- The upright of a welding manipulator: it guides a saddle with a 4 m lift. Our plate table cuts 3 m.
- Datum: centre of the foot end. The top plate sits at 5,000 mm.
- Saddle rails are welded to the side faces, 350 mm apart.
- Inside runs a 530 kg counterweight; its guides reach 163 mm from the axis. It must be parked on a 38 mm bar, front to back, near 3.1 m.
- If the chains fail, a catch nose 30 mm wide enters 26 mm past the front face. Its underside travels from 804 to 4,804 mm. Drop limit: 500 mm.
- Cables leave at the back, just above the foot.
- Right face: two switch ramps, 77.5 mm ahead of the middle, at 464 and 4,514 mm, on M4 screws 94 mm apart.
- Back: M6 points at 239, 459 (two) and 2,879 mm.
- Load: 16 kN m bending.
- 40 a year.

Plates for a 5 m box would need joints, so this is one sawn length of square hollow section, 350 × 350 × 10, in S355. The 330 mm inside leaves the counterweight's guides 2 mm a side. Bending is mild: 16 × 10⁶ / 1.5 × 10⁶ = 11 MPa.

The front wall has nine 80 mm holes, cut with a core drill, from 949 to 4,469 mm. Their 440 mm pitch keeps the drop between holes under 500 mm. From the very top the nose falls 372 mm to the highest hole's edge. Below the lowest hole only about 110 mm of travel is left.

A 40 mm hole in the back at 3,129 mm pairs with the catch hole at 3,149 mm. The lower edges of both lie at 3,109 mm, so a parking bar lies level and no extra front hole is needed.

The cables leave through a 70 mm hole, centred 49 mm above the foot. The ramps and clamps screw straight into the 10 mm wall.

The model, in OpenSCAD:

```openscad
// Column.

$fn = 96;

RIGHT = [0, 90, 0];  // rotations that point the z axis out of a face
BACK = [-90, 0, 0];
FRONT = [90, 0, 0];
DECK_Z = 490;
SEAT_T = 20;
SEAT_Z = DECK_Z + SEAT_T;
RING_H = 75;
RING_PAD_T = 5.5;
RING_GAP = RING_H + 2 * RING_PAD_T;
FOOT_T = 25;
FOOT_Z = SEAT_Z + RING_GAP + FOOT_T;
COLUMN = 350;
COLUMN_L = 5000;
COLUMN_WALL = 10;
FACE = COLUMN / 2;
CATCH_HOLE_D = 80;
CATCH_HOLE_PITCH = 440;
CATCH_HOLES = 9;
CATCH_HOLE_Z = 1570;
OUTLET_D = 70;
OUTLET_Z = 670;
PARK_HOLE_D = 40;  // a bar through it and the catch hole opposite carries the counterweight while a chain is changed
PARK_HOLE_Z = CATCH_HOLE_Z + 5 * CATCH_HOLE_PITCH - (CATCH_HOLE_D - PARK_HOLE_D) / 2;
BRAID_X = -10;
BRAID_Z = 860;
EARTH_X = [120, 80];
EARTH_Z = 1080;
BUNDLE_Z = 3500;
BOOM_Z = 1680;
LIFT = [-570, 3430];
SADDLE_GAP = 15;
SADDLE_BACK = -FACE - SADDLE_GAP;
SWITCH_T = 25;
STRIKER_SCREWS = 94;
LIFT_SWITCH_Z = [-25, 25];
RISER_H = 100;
LIFT_STRIKERS = [for (i = [0, 1]) [SADDLE_BACK + RISER_H + SWITCH_T / 2, BOOM_Z + LIFT_SWITCH_Z[i] + LIFT[i]]];
eps = 0.01;


// A hole from the xy plane down, open at both ends.
module drilled(d, depth) {
    translate([0, 0, -depth - eps])
        cylinder(d = d, h = depth + 2 * eps);
}

module rounded_rectangle(wide, high, r) {
    offset(r = r)
        square([wide - 2 * r, high - 2 * r], center = true);
}

module hollow_section(wide, high, wall, length) {
    linear_extrude(length)
        difference() {
            rounded_rectangle(wide, high, 2 * wall);
            rounded_rectangle(wide - 2 * wall, high - 2 * wall, wall);
        }
}

module column() {
    difference() {
        hollow_section(COLUMN, COLUMN, COLUMN_WALL, COLUMN_L);

        for (k = [0 : CATCH_HOLES - 1])
            translate([0, -FACE, CATCH_HOLE_Z - FOOT_Z + k * CATCH_HOLE_PITCH])
                rotate(FRONT) drilled(CATCH_HOLE_D, COLUMN_WALL);

        translate([0, FACE, OUTLET_Z - FOOT_Z])
            rotate(BACK) drilled(OUTLET_D, COLUMN_WALL);

        translate([0, FACE, PARK_HOLE_Z - FOOT_Z])
            rotate(BACK) drilled(PARK_HOLE_D, COLUMN_WALL);

        for (p = [[BRAID_X, BRAID_Z], [0, BUNDLE_Z], for (x = EARTH_X) [x, EARTH_Z]])
            translate([p[0], FACE, p[1] - FOOT_Z])
                rotate(BACK) drilled(6, COLUMN_WALL);

        for (p = LIFT_STRIKERS, side = [-1, 1])
            translate([FACE, p[0], p[1] - FOOT_Z + side * STRIKER_SCREWS / 2])
                rotate(RIGHT) drilled(4, COLUMN_WALL);
    }
}

column();
```
